- Keeps a small drive pinion from working off the end of its shaft.
- Datum: the pinion's outer end face and its axis.
- Pinion: bore 25, opened to 27 at the end by a lead-in; 52 across at the tooth roots.
- The shaft ends 1 mm inside the pinion and has an M6 thread, 17 deep, in its centre.
- A steel strip on the passing boom lies 2 mm in front of the end face. Its nearest edge is 21 mm from the axis. The boom's wall follows at 14 mm.
- The drive may be shifted by 1 mm towards the strip when its tooth play is set.
- The teeth are straight; allow 0.4 kN of end thrust for misalignment.
- 60 a year.

Space settles the size. The strip passes only 2 mm in front of the pinion, too close for any useful washer, so the cap has to stay beside it. At 35 mm across its rim is 17.5 from the axis, 3.5 short of the strip's edge, and still 2.5 when the drive is shifted.

That diameter leaves a ring 4 mm wide around the bore's lead-in to bear on the pinion. The shaft ends 1 mm lower, so the screw clamps the pinion and the cap never bottoms on the shaft.

The cap is 6 thick. A countersunk M6 lies flush in it, so nothing stands out further, and 8 mm remains to the boom's wall. The screw's preload of about 9 kN is far above the 0.4 kN of thrust.

It is turned from C45 bar, drilled and countersunk, with a 1 mm bevel on its outer edge. Blackening keeps rust off.

CAD program (build123d, mm):

```python
"""Pinion end cap."""

from build123d import *

PINION_WASHER_D = 35
PINION_WASHER_T = 6
CLEAR = {5: 5.5, 6: 6.6, 8: 9, 10: 11, 12: 13.5, 16: 17.5, 20: 22}
UP = (0, 0, 1)


def countersink(d, points, z):
    with Locations(*[(x, y, z) for x, y in points]):
        CounterSinkHole(CLEAR[d] / 2, 1.12 * d, counter_sink_angle=90)


def turned(profile, x=0, mode=Mode.ADD):
    """Revolves points (diameter, z) about an upright axis through x."""
    with BuildSketch(Plane.XZ) as section:
        Polygon(*[(x + d / 2, z) for d, z in profile], align=None)
    revolve(section.sketch, Axis((x, 0, 0), UP), mode=mode)


d = PINION_WASHER_D
t = PINION_WASHER_T
screw = 6

with BuildPart() as p:
    turned([(0, 0), (d, 0), (d, t - 1), (d - 2, t), (0, t)])
    countersink(screw, [(0, 0)], t)

result = p.part
```
